- Tread of a driven wheel on an indoor robot that shares smooth warehouse floors with people.
- Sits on a steel rim 144 mm in diameter and 40 wide. From the inner edge, grooves 6 mm wide and 2 deep start at 6 and 26 mm; the land between them is knurled.
- The axle runs 80 mm above the floor.
- Carries up to 700 N at up to 1.7 m/s and passes up to 34 N m before slipping. Friction on the floor should reach 0.6.
- Turns on the spot many times a shift, so it scrubs sideways.
- Must stay on the rim without any separate retaining part.
- 400 a year.

Scrubbing under load calls for a tough, abrasion-resistant tread, so I choose TPU at 92 Shore A. It is injection moulded straight onto the steel rim, which closes the mould on the inside. No separate tyre has to be stretched over the rim or glued.

The rim and the axle height set the section: 160 mm outside and 8 mm thick, 10 mm where it fills the two grooves. Those rings lock it sideways, and the knurled land takes the drive, about 470 N at the rim for 34 N m.

The outer edges have a 4 mm radius. Square edges would catch and tear as the wheel turns on the spot; the radius still leaves 32 mm of flat tread. The friction of 0.6 has to be tested on the real floor.

The part in OpenSCAD (millimetres):

```openscad
// Tyre.

$fn = 360;

WHEEL_D = 160;
WHEEL_W = 40;
TYRE_T = 8;
// the grooves in the rim that lock the tyre
KEY_Z = [6, 26];
KEY_W = 6;
KEY_DEPTH = 2;
FILLET_R = 4;

// (r, z) across the wheel's rim, where hub and tyre meet: two grooves, and a knurled land between them.
function rim_profile() =
    let (r = WHEEL_D / 2 - TYRE_T)
    [
        [r, 0],
        for (z = KEY_Z) each [
            [r, z],
            [r - KEY_DEPTH, z],
            [r - KEY_DEPTH, z + KEY_W],
            [r, z + KEY_W]
        ],
        [r, WHEEL_W]
    ];

// Points of an arc about c, from angle a0 down to a1.
function arc(c, r, a0, a1, step = 3) =
    [for (a = [a0 : -step : a1]) c + r * [cos(a), sin(a)]];

module tyre() {
    r = WHEEL_D / 2 - FILLET_R;
    rotate_extrude()
        polygon(concat(
            rim_profile(),
            arc([r, WHEEL_W - FILLET_R], FILLET_R, 90, 0),
            arc([r, FILLET_R], FILLET_R, 0, -90)
        ));
}

tyre();
```
